Each of a delivery robot's four wheels is steered through ±90° by an upright shaft, 400 a year, that joins the wheel's arm to its steering gear. Heights are from the ground: the arm's top face is at 207, with a Ø26 bore and four M6 screws from below on a 42 mm circle; a 55 x 68 x 8 lip seal lies at 212 to 220, and a crossed-roller bearing of 50 bore and 13 height stands from 224. On the bearing's inner ring sits a gear of 28 bore, its web's top at 258, driven through an 8 x 7 x 16 key and held by an M25 x 1.5 locknut 10.5 high. Above 270 comes an encoder hub of 22 bore with a set screw at 284, which must keep its angle to the gear. The wheel's cable, with a 13 mm plug on it, is threaded up through the middle, where a slit rubber insert at 271 to 281 then closes the bore round the cable. Steering peaks at 20 N·m, and a kerb strike tilts the shaft with about 250 N·m, all below the bearing's top; road water reaches its foot.

The kerb's tilt passes from arm to bearing through a foot 55 mm across, so that is where the metal is. Tipping about the foot's edge, in line with two of the screws, puts about 250 × 48.5 / (48.5² + 2 × 27.5² + 6.5²) = 3.1 kN on the worst M6 screw, whose hole is threaded 13 mm deep in 7075. The shaft is turned, then hard anodised, because the seal's lip runs on the foot.

Upwards each seat is smaller than the last, so everything goes on from above: 50, 28, the M25 thread, 22. Only the bearing's ring needs a light press, as its seat measures 50.01. The drawn sizes hold after anodising, so the seats are turned smaller by what the coat adds. The bearing seat ends at 236.8, 0.2 mm below the ring's top, so the nut clamps gear and ring against the foot's shoulder. A relief groove lets the nut run down fully.

The bore is 16 mm for the plug and flares at the foot to guide it. The keyway is 4 mm deep, which leaves 2 mm to the bore; 20 N·m presses the key with about 60 MPa. A flat in line with the keyway takes the encoder's set screw.

The part in build123d (millimetres):

```python
"""Steering shaft."""

import math
from functools import cache
from build123d import *

YOKE_Z = 192
YOKE_T = 15
FLANGE_Z = YOKE_Z + YOKE_T
FLANGE_SCREW_R, FLANGE_THREAD, SPIGOT_D, SPIGOT_L, SHAFT_BORE, SHAFT_TOP_Z, ENCODER_SEAT_D = 21, 13, 26, 3, 16, 288, 22
RING_BEARING = (50, 80, 13)
RING_BEARING_Z = 224
STEER_SEAL = (55, 68, 8)
RING_TOP, NIP = RING_BEARING_Z + RING_BEARING[2], 0.2  # the bearing's inner ring stands proud of its seat by the nip, so that the gear clamps it
HOUSING_TOP = RING_TOP - NIP
GEAR_BORE = 28
GEAR_WEB_Z = 258
KEY = (8, 7, 16)
KEY_Z = 245.6
CASE_TOP = 270
ENCODER_H = 11
ENCODER_FLAT = 10.3
LOCKNUT = (25, 38, 10.5)
RELIEF = 3
RELIEF_D = 22.6
UP = (0, 0, 1)
DOWN = (0, 0, -1)
RIGHT = (1, 0, 0)
BELOW = (Align.CENTER, Align.CENTER, Align.MAX)
PITCH = {3: 0.5, 4: 0.7, 5: 0.8, 6: 1, 8: 1.25}


def at(x, y, z, way=UP):
    """A place whose z axis points out of the work: a screw's head, a hole's mouth."""
    return Plane((x, y, z), z_dir=way).location


def level(points, z, way=UP):
    return [at(x, y, z, way) for x, y in points]


def ring(r, count, start=0):
    return [(r * math.cos(a), r * math.sin(a)) for a in (math.radians(start + 360 * k / count) for k in range(count))]


FLANGE_SCREWS = ring(FLANGE_SCREW_R, 4, 45)


def drill(places, d, depth):
    with Locations(*places):
        Cylinder(d / 2, depth, align=BELOW, mode=Mode.SUBTRACT)


def tap(places, d, depth):
    """A blind tapped hole, with its tap drill three pitches deeper."""
    drill(places, d, depth)
    drill(places, d - PITCH[d], depth + 3 * PITCH[d])


def block(x, y, z, mode=Mode.ADD):
    with Locations((sum(x) / 2, sum(y) / 2, sum(z) / 2)):
        Box(abs(x[1] - x[0]), abs(y[1] - y[0]), abs(z[1] - z[0]), mode=mode)


def chamfered(profile):
    """The corners (r, z) of a turned profile; a third number is that corner's chamfer."""
    points = []
    for before, corner, after in zip([profile[-1], *profile], profile, [*profile[1:], profile[0]]):
        p = Vector(corner[:2])
        points += [tuple(p + (Vector(q[:2]) - p).normalized() * corner[2])[:2] for q in (before, after)] if len(corner) > 2 else [corner]
    return points


def outline(corners):
    """A face through corners (x, y); a third number is that corner's radius."""
    with BuildSketch() as sketch:
        Polygon(*[c[:2] for c in corners], align=None)
        for x, y, r in (c for c in corners if len(c) > 2):
            fillet(sketch.vertices().sort_by_distance((x, y, 0))[0], r)
    face = sketch.face()
    return face if face.normal_at().Z > 0 else -face


def turn(profile, mode=Mode.ADD):
    revolve(Plane.XZ * outline(chamfered(profile)), Axis.Z, mode=mode)


THREAD_Z = (GEAR_WEB_Z - RELIEF - 0.5, GEAR_WEB_Z + LOCKNUT[2] + 1.5)
SHAFT_PROFILE = [(SHAFT_BORE / 2 + 3, FLANGE_Z - SPIGOT_L), (SPIGOT_D / 2 - 0.015, FLANGE_Z - SPIGOT_L, 0.5), (SPIGOT_D / 2 - 0.015, FLANGE_Z), (STEER_SEAL[0] / 2, FLANGE_Z, 0.5),
                 (STEER_SEAL[0] / 2, RING_BEARING_Z, 0.6), (RING_BEARING[0] / 2 + 0.005, RING_BEARING_Z), (RING_BEARING[0] / 2 + 0.005, HOUSING_TOP, 0.5),
                 (GEAR_BORE / 2 - 0.01, HOUSING_TOP), (GEAR_BORE / 2 - 0.01, THREAD_Z[0], 0.4), (RELIEF_D / 2, THREAD_Z[0]), (RELIEF_D / 2, THREAD_Z[0] + RELIEF), (LOCKNUT[0] / 2, THREAD_Z[0] + RELIEF),
                 (LOCKNUT[0] / 2, THREAD_Z[1], 1), (ENCODER_SEAT_D / 2 - 0.01, THREAD_Z[1]), (ENCODER_SEAT_D / 2 - 0.01, SHAFT_TOP_Z, 0.5), (SHAFT_BORE / 2, SHAFT_TOP_Z, 1), (SHAFT_BORE / 2, FLANGE_Z + 4)]
KEY_DEPTH = 4
KEY_AT = Plane((GEAR_BORE / 2 - KEY_DEPTH, 0, KEY_Z), x_dir=UP, z_dir=RIGHT).location


@cache
def make_steering_shaft():
    with BuildPart() as part:
        turn(SHAFT_PROFILE)
        tap(level(FLANGE_SCREWS, FLANGE_Z, DOWN), 6, FLANGE_THREAD)
        with BuildSketch(Plane(KEY_AT)):
            SlotOverall(KEY[2], KEY[0])
        extrude(amount=KEY[1], mode=Mode.SUBTRACT)
        block((ENCODER_FLAT, ENCODER_SEAT_D), (-ENCODER_SEAT_D, ENCODER_SEAT_D), (CASE_TOP + ENCODER_H, SHAFT_TOP_Z), Mode.SUBTRACT)  # in line with the key: it clocks the encoder
    return part.part


result = make_steering_shaft()
```
